The base of a display machine holds its mains supply, and both sides must be closed.

- Frame face to cover: 400 mm deep, 263 high, flat. More panels meet it at the top, front and rear edges.
- Screw slots for M4 nuts run 10 mm inside the top, bottom and front edges, and 20 mm inside the rear edge.
- Mains is inside, so the cover must be earthed. An M4 stud goes on its inner face, in the middle, and may not show outside.
- Visitors' feet and bags knock against it.
- Weight is welcome, since it sits low in a machine that tips easily.
- Left and right should be one part: 40 a year.

The earth stud and the wish for weight both point to steel. A stud can be welded to it without a hole, and 1.2 mm DC01 gives about 1 kg a side where it helps against tipping. The blank is laser cut and stays flat. Powder coating follows the welding, with the stud masked, since paint on it would insulate the earth lead.

It measures 399 × 262 mm, half a millimetre inside the frame on every edge, so that neighbouring panels do not clash. The corners have a 1.5 mm radius.

Ten 4.5 mm holes follow the slots: three along the top, three along the bottom, and two on each upright. The front column lies 10 mm inside the frame's edge and the rear one 20. Since the pattern is the same above and below the middle, one blank turned over serves the other side. The middle stays free for the stud.

CAD program (CadQuery, mm):

```python
"""Base side panel."""

import cadquery as cq

CLEAR = {3: 3.4, 4: 4.5, 5: 5.5, 8: 9, 10: 11}  # clearance holes by thread, ISO 273
BAR = 20
POST = 40
BASE_D, BASE_H = 400, 263
BASE_SHEET = 1.2
SEAM, PANEL_R = 0.5, 1.5  # each panel ends a seam short of the frame's edge
SIDES = (-1, 1)
BASE_SCREW_PLACES = (-130, 0, 130)
BASE_SIDE_SCREWS = ([(u, s * (BASE_H - BAR) / 2) for u in BASE_SCREW_PLACES for s in SIDES]
                    + [(u, s * 66) for u in ((BAR - BASE_D) / 2, (BASE_D - POST) / 2) for s in SIDES])


def panel_blank(width, height, thickness, screws, skirt=0):
    """A panel on a face of the frame, with its screw holes; a skirt makes it longer downward."""
    blank = (
        cq.Workplane("XY")
        .center(0, -skirt / 2)
        .rect(width - 2 * SEAM, height + skirt - 2 * SEAM)
        .extrude(thickness)
        .edges("|Z")
        .fillet(PANEL_R)
    )
    holes = cq.Workplane("XY").pushPoints(screws).circle(CLEAR[4] / 2).extrude(thickness)
    return blank.cut(holes)


result = panel_blank(BASE_D, BASE_H, BASE_SHEET, BASE_SIDE_SCREWS)
```
